A drone's inverted-V tail has two panels that meet at 108°. Please design the upper half of the starboard one. Measure x up the panel from the boom, y from the leading edge aft, and z from the mid-plane toward the outer face. The two mid-planes meet at x=804 mm.

The lower half is glued on at x=430. Its section is symmetrical, 145 chord and 19.3 thick, and its leading edge sweeps aft 0.05 per mm. A 12 mm metal tube, fixed in the lower half, comes up at y=27 and ends at x=764.

A ruddervator hinges at y=88 as far as x=765. It swings 25° each way, has a nose of 8.4 mm radius, and turns in an 8×6 bush at x=745. A metal strap ties the panels together. It lies on z=10 and takes M3 screws at x=779, y=45 and 105. A 2 mm aerial lead may pass at y=42.

Air load about 20 N; 40 pieces a year.

The strap joint sets the shape of the top end; the rest is a light fairing on a tube. I print it in PA12 with 1 mm skins and three 1.2 mm ribs.

From x=769 to 789 the panel is solid, so the strap's screws get inserts in 8 mm deep holes. The outer face there is built up to a flat land at z=10, because the strap cannot follow a curved skin. The panel ends 15 mm short of the apex, and the two inner faces then clear each other.

The tube's bore runs 4 mm past the tube's end and has 0.25 mm of room a side, so the nylon can grow along the metal. At each rib on the tube the collar is run out to both skins, which passes the air load straight in.

The cove leaves 1 mm round the ruddervator's nose, and one lug holds the bush. A 4 mm hole through the solid end lets the aerial lead out.

The model, in FreeCAD:

```python
"""Starboard upper tail. Here y is the aircraft's: the leading edge lies at y = 1372 + 0.05 x."""

import math
import FreeCAD as App
import Part
from FreeCAD import Vector

GLUE = 0.1
SLIDE = 0.25
SPAR_SETBACK = 4
SKIN, RIB, TRAILING_EDGE = 1, 1.2, 1.6
COLLAR = (1.5, 8)
TAIL_Y = 1372
TAIL_SWEEP = 0.05
TAIL_CHORD = 145
TAIL_THICK = 0.13
TAIL_JOINTS = (68, 430, 789)
TAIL_SPAR = (12, 1)
TAIL_SPAR_X = (22, 764)
TAIL_SPAR_AT = 27
TAIL_LOOM_AT = 42
TAIL_HINGE_AT = 88
STRAP_LAND = 10
STRAP_SCREW_AT = (45, 105)
STRAP_X = (769, 779)  # where the apex strap ends, and its screws
BEARING_X = 745
BUSH = (6.1, 8, 6)
LUG_R = 5.8
ARM_R = 22
FAR = 3000
RUDDERVATOR_END = (TAIL_JOINTS[1], 767)
HINGE_WAY = Vector(1, TAIL_SWEEP, 0).normalize()


def block(x0, x1, y0, y1, z0, z1):
    """A box between those limits."""
    return Part.makeBox(x1 - x0, y1 - y0, z1 - z0, Vector(x0, y0, z0))


def peg(a, b, d):
    """A cylinder from a to b."""
    run = b - a
    cylinder = Part.makeCylinder(d / 2, run.Length)
    cylinder.Placement = App.Placement(a, App.Rotation(Vector(0, 0, 1), run))
    return cylinder


def spaced(a, b, count):
    return [a + (b - a) * k / (count - 1) for k in range(count)]


def tail_point(x, behind, z=0):
    return Vector(x, TAIL_Y + TAIL_SWEEP * x + behind, z)


def foil_at(behind):
    """Half the thickness of a four-digit aerofoil, so far behind its leading edge."""
    u = max(behind / TAIL_CHORD, 0)
    thick = TAIL_THICK * TAIL_CHORD
    return 5 * thick * (0.2969 * math.sqrt(u) - 0.126 * u - 0.3516 * u**2 + 0.2843 * u**3 - 0.1036 * u**4) + u * TRAILING_EDGE / 2


def foil(x, inset=0):
    """The aerofoil's outline across X; with inset, the room in it, which ends where the skins close in."""
    back = TAIL_CHORD
    if inset > 0:
        back = max(y for y in spaced(0, TAIL_CHORD, 400) if foil_at(y) > inset + 0.7)

    def skin(t):
        behind = back * t * t
        return tail_point(x, behind, math.copysign(foil_at(behind), t))

    ts = spaced(-1, 1, 25)
    points = [skin(t) + (skin(t + 1e-4) - skin(t - 1e-4)).normalize().cross(Vector(inset, 0, 0)) for t in ts]
    curve = Part.BSplineCurve()
    curve.interpolate(Points=points, Parameters=ts)
    return Part.Wire([curve.toShape(), Part.LineSegment(points[-1], points[0]).toShape()])


def aerofoil(x0, x1, inset=0):
    """A length of tail."""
    return Part.makeLoft([foil(x0, inset), foil(x1, inset)], True)


NOSE_RADIUS = foil_at(TAIL_HINGE_AT) + 0.9


def hinge_point(x):
    return tail_point(x, TAIL_HINGE_AT)


def hinge_nose(x0, x1, grow):
    """The cone about the hinge line that a surface's nose and its cove follow, a little longer than x0 to x1."""
    length = (hinge_point(x1) - hinge_point(x0)).Length + 4
    cone = Part.makeCone(NOSE_RADIUS + grow + 0.05, NOSE_RADIUS + grow, length)
    cone.Placement = App.Placement(hinge_point(x0 - 2), App.Rotation(Vector(0, 0, 1), HINGE_WAY))
    return cone


def behind_hinge(x0, x1, radii=0, ahead=0):
    """All that lies aft of a line so many nose radii and millimetres ahead of the hinge."""
    edge = [Vector(x + past, hinge_point(x).y - radii * NOSE_RADIUS - ahead, -FAR) for x, past in ((x0, -2), (x1, 2))]
    outline = Part.makePolygon([*edge, Vector(x1 + 2, FAR, -FAR), Vector(x0 - 2, FAR, -FAR), edge[0]])
    return Part.Face(outline).extrude(Vector(0, 0, 2 * FAR))


def slab(x0, x1):
    return block(x0, x1, -FAR, FAR, -FAR, FAR)


def collar(x, length, wall=COLLAR[0]):
    """Round the spar, at x."""
    return peg(tail_point(x - length / 2, TAIL_SPAR_AT), tail_point(x + length / 2, TAIL_SPAR_AT), TAIL_SPAR[0] + 2 * (SLIDE + wall))


def rib(x):
    """A rib at x with a collar on the spar and a way for the loom."""
    loom_y = tail_point(x, TAIL_LOOM_AT).y
    web = slab(x - RIB / 2, x + RIB / 2).cut(peg(Vector(x - RIB, loom_y, 0), Vector(x + RIB, loom_y, 0), 7))
    # the collar is run into both skins
    spar_y = tail_point(x, TAIL_SPAR_AT).y
    post = block(x - COLLAR[1] / 2 - 0.5, x + COLLAR[1] / 2 + 0.5, spar_y - TAIL_SPAR[0] / 2, spar_y + TAIL_SPAR[0] / 2, -FAR, FAR)
    return web.fuse(collar(x, COLLAR[1])).fuse(post).removeSplitter()


def hinge_lug(x):
    """The lug round the hinge line at x, run forward into the web."""
    w = BUSH[2] / 2
    arc = Part.Arc(Vector(-w, 0, -LUG_R), Vector(-w, LUG_R, 0), Vector(-w, 0, LUG_R)).toShape()
    sides = Part.makePolygon([Vector(-w, 0, LUG_R), Vector(-w, -ARM_R, LUG_R), Vector(-w, -ARM_R, -LUG_R), Vector(-w, 0, -LUG_R)])
    lug = Part.Face(Part.Wire([arc, *sides.Edges])).extrude(Vector(BUSH[2], 0, 0))
    lug.Placement = App.Placement(hinge_point(x), App.Rotation(Vector(1, 0, 0), HINGE_WAY))
    return lug


def panel(x0, x1, cove, ribs, inside):
    """A length of tail: skins, ribs and rear web; from cove[0] to cove[1] the cove and hinge lug of a control surface.
    inside: further bosses."""
    part = aerofoil(x0, x1)

    # the bays between the ribs
    bays = aerofoil(x0 - 1, x1 + 1, SKIN)
    bays = bays.cut(behind_hinge(x0, x1, 1, 1 + RIB + 0.5))
    for solid in [rib(x) for x in ribs] + [inside]:
        bays = bays.cut(solid)
    part = part.cut(bays)

    room = hinge_nose(*cove, 1).fuse(behind_hinge(*cove, 0.65, 0.6))
    room = room.common(slab(cove[0] - 1, cove[1])).cut(hinge_lug(BEARING_X))
    part = part.cut(room)

    spar_end = TAIL_SPAR_X[1] + SPAR_SETBACK
    part = part.cut(peg(tail_point(x0 - 3, TAIL_SPAR_AT), tail_point(spar_end, TAIL_SPAR_AT), TAIL_SPAR[0] + 2 * SLIDE))
    at = hinge_point(BEARING_X)
    part = part.cut(peg(at - HINGE_WAY * 4, at + HINGE_WAY * 4, BUSH[1] + GLUE))
    return part.removeSplitter()


def make_port_upper_tail():
    start, end = STRAP_X[0], TAIL_JOINTS[2]
    tail = panel(*TAIL_JOINTS[1:], cove=RUDDERVATOR_END, ribs=spaced(TAIL_JOINTS[1] + RIB / 2, start - 12, 3), inside=slab(start, end))
    land = block(start, end, tail_point(end, 5).y, tail_point(start, TAIL_CHORD - 3).y, -STRAP_LAND, 0)  # land for the apex strap
    tail = tail.fuse(land).removeSplitter()
    for behind in STRAP_SCREW_AT:
        tail = tail.cut(peg(tail_point(STRAP_X[1], behind, -STRAP_LAND - 1), tail_point(STRAP_X[1], behind, 8 - STRAP_LAND), 4))
    tail = tail.cut(peg(tail_point(start - 1, TAIL_LOOM_AT, 2), tail_point(end + 1, TAIL_LOOM_AT, 2), 4))  # way for the antenna's lead
    return tail.removeSplitter()


result = make_port_upper_tail().mirror(Vector(0, 0, 0), Vector(0, 0, 1))
Part.show(result)
```
